This plate closes the left end of a laser engraver's moving beam. It carries the beam, the drive motor and three wheels that grip the side rail. Positions are (distance rearward from the beam's centreline, height above the desk) in mm.

- Motor: NEMA 17 face at (0, 68), 22 mm pilot, M3 on a 31 mm square, 42.3 mm body.
- Upper wheel axles, M5: (±27, 66.35). Lower wheel, on an eccentric with a 7.4 mm boss: (0, 25.65).
- Beam: 20 x 20 mm slotted rail centred at (0, 107), core tapped M5, its front slot 6.2 mm wide at the neck. It must not turn.
- Leads to be tied near (-22, 100).
- Travel stops meet the plate's upright edges at ±39, between heights 56 and 58.
- Home switch: the plate's front edge presses its plunger at (-39, 61.2).

Loads: 30 N down from the beam, whose weight acts 14 mm outside the wheels' plane; 0.3 Nm from the motor; 47 N at a stop. 20,000 a year.

Everything here is a hole pattern in one plane, so a flat stamping does the job: 3 mm aluminium 5052-H32, pierced and blanked in a two-station die, then anodised.

Between the beam and the upper wheels, the weakest section runs through the motor pilot and the two axle holes, where about 45 mm of width is left. The beam's 30 N x 14 mm gives 420 Nmm, and 420 / (45 x 3² / 6) = 6 MPa, so 3 mm is ample.

One M5 screw holds the beam but would let it turn. A 6 mm dowel beside it, 8.3 mm forward, enters the beam's front slot. Its seat is reamed to 5.98 mm for a press fit.

The pilot hole is 22.5 mm and the motor holes 3.4 mm, so the motor drops in. The edges stand upright at ±39 mm from height 52 to 71, which gives the stops and the switch a square face. Above and below, the outline narrows. Two 3 mm holes take a narrow cable tie. Corners are rounded to 3 mm for the die.

The model, in CadQuery:

```python
"""Motor plate."""

import cadquery as cq

RAIL_Z = 46
RAIL = 20
SLOT_MOUTH = 9.2
PLATE_T = 3
AXLE_HOLE = 5.2
WHEEL_D = 24
WHEEL_TREAD = 6
WHEEL_PRELOAD = 0.05  # set by the eccentrics
WHEEL_OFF = RAIL / 2 + WHEEL_D / 2 - (SLOT_MOUTH - WHEEL_TREAD) / 2 - WHEEL_PRELOAD
WHEEL_SPREAD = 27
ECC_HOLE = 7.5
MOTOR_PILOT = 22
MOTOR_HOLES = 31
MOTOR_OFF = 22
BEAM_Z = 107
SHAFT_Z = RAIL_Z + MOTOR_OFF
END_HALF, END_TOP, END_NECK = 39, 118, 29
END_OUTLINE = [(10, 15), (END_HALF, 51), (END_HALF, 72), (END_NECK, 89), (END_NECK, 108), (21, END_TOP)]
KEY_D = 6
KEY_OFF = 8.3
TIE_OFF = 22
TIE_ZS = (96, 104)
PLATE_R = 3
PRESS = 0.02


def mirrored(half):
    """An outline from its right half."""
    return [*half, *[(-x, y) for x, y in reversed(half)]]


def motor_holes(z):
    return [(x * MOTOR_HOLES / 2, z + y * MOTOR_HOLES / 2) for x in (-1, 1) for y in (-1, 1)]


def end_holes(front):
    """(x, y, d) of the holes for the wheels, the beam and the cable tie; front is the sign of x toward the front."""
    return [*[(x, RAIL_Z + WHEEL_OFF, AXLE_HOLE) for x in (-WHEEL_SPREAD, WHEEL_SPREAD)], (0, RAIL_Z - WHEEL_OFF, ECC_HOLE),
            (0, BEAM_Z, AXLE_HOLE), *[(front * TIE_OFF, z, 3) for z in TIE_ZS]]


def motor_seat(z):
    """NEMA 17: pilot 22, M3 on a square of 31."""
    return [(0, z, MOTOR_PILOT + 0.5), *[(x, y, 3.4) for x, y in motor_holes(z)]]


MOTOR_PLATE_HOLES = end_holes(-1) + motor_seat(SHAFT_Z)
MOTOR_PLATE_SEATS = [(-KEY_OFF, BEAM_Z, KEY_D - PRESS)]

plate = (
    cq.Workplane("XY")
    .polyline(mirrored(END_OUTLINE))
    .close()
    .extrude(PLATE_T)
    .edges("|Z")
    .fillet(PLATE_R)
)

holes = cq.Workplane("XY")
for x, y, d in [*MOTOR_PLATE_HOLES, *MOTOR_PLATE_SEATS]:
    holes = holes.moveTo(x, y).circle(d / 2)

result = plate.cut(holes.extrude(PLATE_T))
```
